This valve opens and shuts the outlet of a soft ice cream freezer. An actuator above lifts it by 60 mm.

Heights are from the freezer barrel's axis, with the valve shut.

- Plastic head: upright bore of 28.2 mm, from -48 to +85. Ice cream enters sideways through an 18 mm port centred at -32, at 0.5 bar.
- Nozzle: its top, at -45, is the lower stop. Its 18 mm bore runs down to a star-shaped outlet at -87.
- Actuator rod: 12 mm diameter, lower end at +88.1, with a 5.8 mm cross hole at +99 for a 5 mm pull-out pin, which enters from the side. It pushes and pulls with up to 400 N.
- The bracket above begins at +186.
- Shut, it leaves almost no ice cream in the nozzle. Seals take 3 mm cord and never cross the port's edge.
- With the pin out, head and valve slide off forwards together.
- Washed daily. 200 a year.

I give it two diameters. The 28 mm body slides in the head, and a 17.8 mm nose fills the nozzle down to 0.5 mm above the star, so each stroke sweeps it clear. The step between them lands on the nozzle's top as the stop.

Each diameter has one groove, 2.4 mm deep, which squeezes the 3 mm cord by a sixth. The body's ring sits at +5 and only moves up, away from the port, whose upper edge is at -23. The nose's ring is too small to touch the bore that the port opens into.

The top narrows to 20 mm and ends in a fork with a 12.2 mm slot, open at front and back, so the piston slides off the rod. When it shuts, the rod's end presses on the slot's floor and spares the pin. When it lifts, 400 N puts about 8 MPa on the fork beside the 5.1 mm hole. Raised, its top reaches +168, under the bracket.

It is turned from 28 mm bar in 304, for washing, then drilled and slotted.

The part in CadQuery (millimetres):

```python
"""Piston."""

import cadquery as cq

PISTON_Z = (-45, 108)
STAR_Z = (-90, -87)
NOSE_Z, FORK_W, FORK_Z, PISTON_PIN_Z = STAR_Z[1] + 0.5, 12.2, 88, 99  # the shut nose sweeps the nozzle clear; the open fork lets the head slide off
PISTON_GROOVES = (NOSE_Z + 4, 5)  # the nose's ring shuts the nozzle, and neither ring touches the port's edge


def seal_groove(radius, z):
    """Takes a 3 mm cord, squeezed by a sixth."""
    return [(radius, z - 1.8), (radius - 2.4, z - 1.8), (radius - 2.4, z + 1.8), (radius, z + 1.8)]


PISTON_PROFILE = [(0, NOSE_Z), (8.3, NOSE_Z), (8.9, NOSE_Z + 0.6), *seal_groove(8.9, PISTON_GROOVES[0]), (8.9, PISTON_Z[0]), (13.4, PISTON_Z[0]), (14, PISTON_Z[0] + 0.5),
                  *seal_groove(14, PISTON_GROOVES[1]), (14, 60), (10, 64), (10, PISTON_Z[1] - 0.5), (9.5, PISTON_Z[1]), (0, PISTON_Z[1])]

piston = cq.Workplane("XZ").polyline(PISTON_PROFILE).close().revolve(360, (0, 0, 0), (0, 1, 0))
fork = cq.Workplane("XY", origin=(0, 0, FORK_Z)).rect(FORK_W, 22).extrude(PISTON_Z[1] - FORK_Z)
pin_hole = cq.Workplane("YZ", origin=(0, 0, PISTON_PIN_Z)).circle(5.1 / 2).extrude(11, both=True)

result = piston.cut(fork).cut(pin_hole)
```
